- 1,200 a year, four to a conveyor. Each joins two aluminium side rails end to end. The joint is parted for transport and closed again on site.
- Datum: x from the joint, z from the rails' underside.
- Rails: the plate lies on the outer face of their 4 mm webs, in a channel whose mouth is open from z 19.5 to z 112. Cover strips, which stay on in transit, leave 16 mm of depth at their edges and 25 mm at z 61. The webs have 9 mm holes for M8 at x ±50 and ±120, z 32 and 90.
- Spanners reach the joint only from between the rails.
- At two of the four, an M12 cable plug and its socket, together 92 mm long, lie across the joint at z 61, with their axis 12 mm from the web.
- Load: 750 N over a joint that is 950 mm from one stand and 1,760 mm from the next.
- It carries the earth connection across the joint. The rails are anodised, which insulates; serrated washers under the bolt heads bite through to the metal, so the current passes by the bolts and their threads. Indoors, dry.

Nobody can hold a nut behind the cover strips, so the plate itself is the nut: eight M8 threads, with the bolts put in from between the rails. At 8 mm thick it gives more thread than a standard M8 nut, which is 6.8 mm high.

It is laser-cut from S235, tapped and zinc-plated. It is flat, and 1,200 a year don't call for a press tool. At 280 × 82 mm it passes through the 92.5 mm mouth of the channel and has 16 mm of metal beyond the last threads.

The plug's 12 mm thread alone comes within 6 mm of the web, so a solid 8 mm plate would be in its way. A window of 110 × 22 mm lets the pair lie across the joint.

The weakest section runs through the inner bolt holes and the window. The moment is 750 × 950 × 1,760 / 2,710 = 463 N m. With 252,000 mm⁴ left there, the stress is 463,000 × 41 / 252,000 = 75 MPa, about a third of the yield strength.

CAD program (CadQuery, mm):

```python
"""Splice plate. Its x runs along the rails from the joint, its y up from the brief's z 61; its z = 0 lies on the web."""

import cadquery as cq

ENDS = (-1, 1)
END_HOLES_DX, END_HOLES_H = (50, 120), (32, 90)  # at each end of each rail
SPLICE_L, SPLICE_H, SPLICE_T = 280, 82, 8
SPLICE_MID_H, SPLICE_WINDOW = sum(END_HOLES_H) / 2, (110, 22, 5)  # the stop cable's plug and socket lie in the window
SPLICE_HOLES = [(e * dx, h - SPLICE_MID_H) for e in ENDS for dx in END_HOLES_DX for h in END_HOLES_H]


def rounded_plate(length, height, radius):
    return (
        cq.Workplane("XY")
        .rect(length, height)
        .extrude(SPLICE_T)
        .edges("|Z")
        .fillet(radius)
    )


def make_splice_plate():
    return (
        rounded_plate(SPLICE_L, SPLICE_H, 5)
        .cut(rounded_plate(*SPLICE_WINDOW))
        .faces(">Z")
        .workplane(origin=(0, 0, 0))
        .pushPoints(SPLICE_HOLES)
        .hole(8)
    )


result = make_splice_plate()
```
